Pleated bellows cover the guides of a cutting machine's tracks. Something must close each end of a track and hold the last pleat.

- The track's end face is 140 wide and 20 high, with two M5 threads, 14 deep, 36 apart and 10 above its underside.
- The bellows' end frame is an upside-down U, 148 wide outside, with limbs 16 wide. It reaches from 21 to 57 above the same underside and is stuck to the inner face.
- Load: only the pull of the cloth.
- Sparks and metal dust; nothing should stand out to catch a sleeve.
- 240 a year.

A flat plate does both jobs. I make it 140 by 57 mm: as wide as the track, and as high as the top of the bellows. The frame's top limb then bears on its full 16 mm and each side limb on 12 of its 16, which is plenty for hook-and-loop tape.

The load would allow thin sheet. The 10 mm thickness is there for the screw heads. Counterbores 5.5 mm deep sink the 5 mm heads below the face and leave 4.5 mm of metal under them. An M5 x 16 then reaches 11.5 mm into the track.

It is milled from 6061 plate in two set-ups, with 2 mm corner radii.

The model, in build123d:

```python
"""End plate, drawn lying on its inner face: y runs up from the track's underside, z outward from the track's end."""

from collections import namedtuple
from build123d import *

TRACK_W, BASE_T, END_T = 140, 20, 10
GUIDE_SEAT = 17
BLOCK_TOP = 28
DECK_T = 12
TRACK_H = GUIDE_SEAT + BLOCK_TOP + DECK_T
CLEARANCE = {3: 3.4, 4: 4.5, 5: 5.5, 6: 6.6, 12: 14}
COUNTERBORE = {3: 6.5, 4: 8, 5: 9.5, 6: 11, 12: 20}
LEAD_IN = 0.5
DOWN = (0, 0, -1)
BELOW = (Align.CENTER, Align.CENTER, Align.MAX)
Holes = namedtuple("Holes", "kind d points way depth through head sink pitch", defaults=(0, 0, 0))


def cleared(screw, points, way, depth, sink=0):
    return Holes("drill", CLEARANCE[screw], points, way, depth, True, COUNTERBORE[screw], sink)


def cut_holes(holes):
    """Cuts a table of holes in the part being built; a blind thread's core runs three pitches on."""
    for h in holes.values():
        with Locations(*[Plane(p, z_dir=-Vector(h.way)).location for p in h.points]):
            Cylinder(h.d / 2, h.depth, align=BELOW, mode=Mode.SUBTRACT)
            if h.sink:
                Cylinder(h.head / 2, h.sink, align=BELOW, mode=Mode.SUBTRACT)
            if h.kind == "tap" and not h.through:
                Cylinder((h.d - h.pitch) / 2, h.depth + 3 * h.pitch, align=BELOW, mode=Mode.SUBTRACT)
            if h.kind in ("bore", "ream"):
                Cone(h.d / 2, h.d / 2 + LEAD_IN, LEAD_IN, align=BELOW, mode=Mode.SUBTRACT)


def row(count, pitch, middle=0):
    return [middle + (k - (count - 1) / 2) * pitch for k in range(count)]


END_SCREWS = row(2, 36)
END_PLATE_HOLES = {"screws": cleared(5, [(x, BASE_T / 2, END_T) for x in END_SCREWS], DOWN, END_T, 5.5)}

with BuildPart() as part:
    with BuildSketch():
        RectangleRounded(TRACK_W, TRACK_H, 2, align=(Align.CENTER, Align.MIN))
    extrude(amount=END_T)
    cut_holes(END_PLATE_HOLES)

result = part.part
```
